We need the lower plate of a folding propeller's hub, with whatever the two blades turn on. Datum: the centre of the motor's flat top face.

The motor's 10 mm shaft stands 3 mm proud and centres the hub. Four M3 threads lie on a 10 × 17 mm rectangle, the short side along the blades. Their screws come down through four sleeves, 6 mm outside and 10 long, that hold a top plate. The top plate's inner face must lie 12.6 above the datum. It has recesses 10 mm wide and 1.5 deep over the blade pivots, each with a clearance hole for an M4 screw, and seats 0.7 deep for the sleeves.

The pivots are 22 mm either side of the shaft. Blade roots are 28 across and 6 thick, bored 10.2, with their middle 9.1 above the datum. The stack of springs, washers and root needs 8.6 mm between the plates.

At 6,300 rpm each blade pulls outward with 1.9 kN; peak torque is 2.7 N m. 800 a year, used outdoors.

The 1.9 kN pull settles this part. I mill plate and pivot posts as one piece of 7075-T6, so no pressed pin can work loose.

The plate is 4 mm thick, which leaves the required 8.6 mm gap. The posts are 9.95 mm across and end 14.1 above the datum, seated 1.5 mm in the top plate. Even without that upper support, 1,900 N acting 5.1 mm above the plate bends a post to only about 103 MPa. A blind M4 thread, 10 mm deep, takes the screw that closes each post.

The plate is weakest where the shaft hole and the screw holes cut the same section. About 57 mm² is left there, so the pull gives 1,900 / 57 = 33 MPa of tension. It also acts 7.2 mm above the middle of that section, whose modulus is about 33 mm³. Borne by this plate alone, that would add 1,900 × 7.2 / 33 = 415 MPa of bending, some 450 MPa in all against a yield of about 500. So the plate, unlike the posts, needs the upper support: the top plate holds the posts' ends with about 1,200 N and takes up this moment. The hub must never spin without it. The shaft hole is 10.05 mm, close on the shaft for balance.

The sleeves are 1.4 mm longer than the gap. Seats 0.7 mm deep and 6.1 wide take half of that and locate them. The outline, 66 × 27 mm, tapers to rounded ends to save weight.

CAD program (build123d, mm):

```python
"""Hub base."""

from functools import cache
from build123d import *

PITCH = {2.5: 0.45, 3: 0.5, 4: 0.7, 6.35: 0.706}
CLEARANCE = {2.5: 2.9, 3: 3.4, 4: 4.5}
TAP_RUNOUT = 2  # pitches drilled beyond a blind thread
LEAD_IN = 0.4
TUBE_PLAY = 0.05
HINGE_PLAY = 0.05
MOTOR_SHAFT = 10
HUB_L = 66
HUB_W = 27
HUB_END = 10
HUB_BASE_T = 4
HUB_SLEEVE = 10
HUB_SCREWS = (10, 17)
SLEEVE_SEAT = 6.1
PIVOT_X = 22
PIVOT_D = 10
PIVOT_SPIGOT, PIVOT_THREAD = 1.5, 10  # each blade turns on a post of the hub's base, whose end sits in the top plate
BLADE_WASHER = (22, 10.2, 0.5)
DISC_FITTED = 0.8
BLADE_ROOT_T = 6
POST_D = PIVOT_D - HINGE_PLAY
HUB_GAP = 2 * (DISC_FITTED + BLADE_WASHER[2]) + BLADE_ROOT_T
PIVOT_TOP = HUB_BASE_T + HUB_GAP + PIVOT_SPIGOT
SLEEVE_SINK = (HUB_SLEEVE - HUB_GAP) / 2
DOWN = (0, 0, -1)
ON_FLOOR = (Align.CENTER, Align.CENTER, Align.MIN)


def facing(at, way):
    """A place whose z points that way."""
    return Plane(at, z_dir=way).location


def grid(width, length, x=0, y=0):
    return [(x + a * width / 2, y + b * length / 2) for a in (-1, 1) for b in (-1, 1)]


def all_round(quarter):
    """The corners of an outline that is symmetric both ways, from those of its first quarter."""
    half = [*quarter, *((x, -y, *r) for x, y, *r in reversed(quarter))]
    return [*half, *((-x, y, *r) for x, y, *r in reversed(half))][::-1]


def hole(at, way, d, depth, lead_in=0):
    with Locations(facing(at, way)):
        Cylinder(d / 2, depth, align=ON_FLOOR, mode=Mode.SUBTRACT)
        if lead_in:
            Cone(d / 2 + lead_in, d / 2 - lead_in, 2 * lead_in, align=ON_FLOOR, mode=Mode.SUBTRACT)


def blind_thread(at, way, d, depth):
    hole(at, way, d, depth)
    hole(at, way, d - PITCH[d], depth + TAP_RUNOUT * PITCH[d])


def hub_plan():
    with BuildSketch() as plan:
        Polygon(*all_round([(HUB_SCREWS[0] / 2 + 2, HUB_W / 2), (HUB_L / 2, HUB_END)]), align=None)
        fillet(plan.vertices(), HUB_END - 1)
        with GridLocations(*HUB_SCREWS, 2, 2):
            Circle(CLEARANCE[3] / 2, mode=Mode.SUBTRACT)
    return plan.sketch


def hub_plate(thickness):
    """With the seats of the four sleeves in its upper face."""
    with BuildPart() as plate:
        extrude(hub_plan(), thickness)
        for x, y in grid(*HUB_SCREWS):
            hole((x, y, thickness), DOWN, SLEEVE_SEAT, SLEEVE_SINK)
    return plate.part


@cache
def make_hub_base():
    with BuildPart() as hub:
        add(hub_plate(HUB_BASE_T))
        with Locations((-PIVOT_X, 0), (PIVOT_X, 0)):
            Cylinder(POST_D / 2, PIVOT_TOP, align=ON_FLOOR)
        chamfer(hub.edges().group_by(Axis.Z)[-1], LEAD_IN)
        for x in (-PIVOT_X, PIVOT_X):
            blind_thread((x, 0, PIVOT_TOP), DOWN, 4, PIVOT_THREAD)
        Hole((MOTOR_SHAFT + TUBE_PLAY) / 2)
    return hub.part


result = make_hub_base()
```
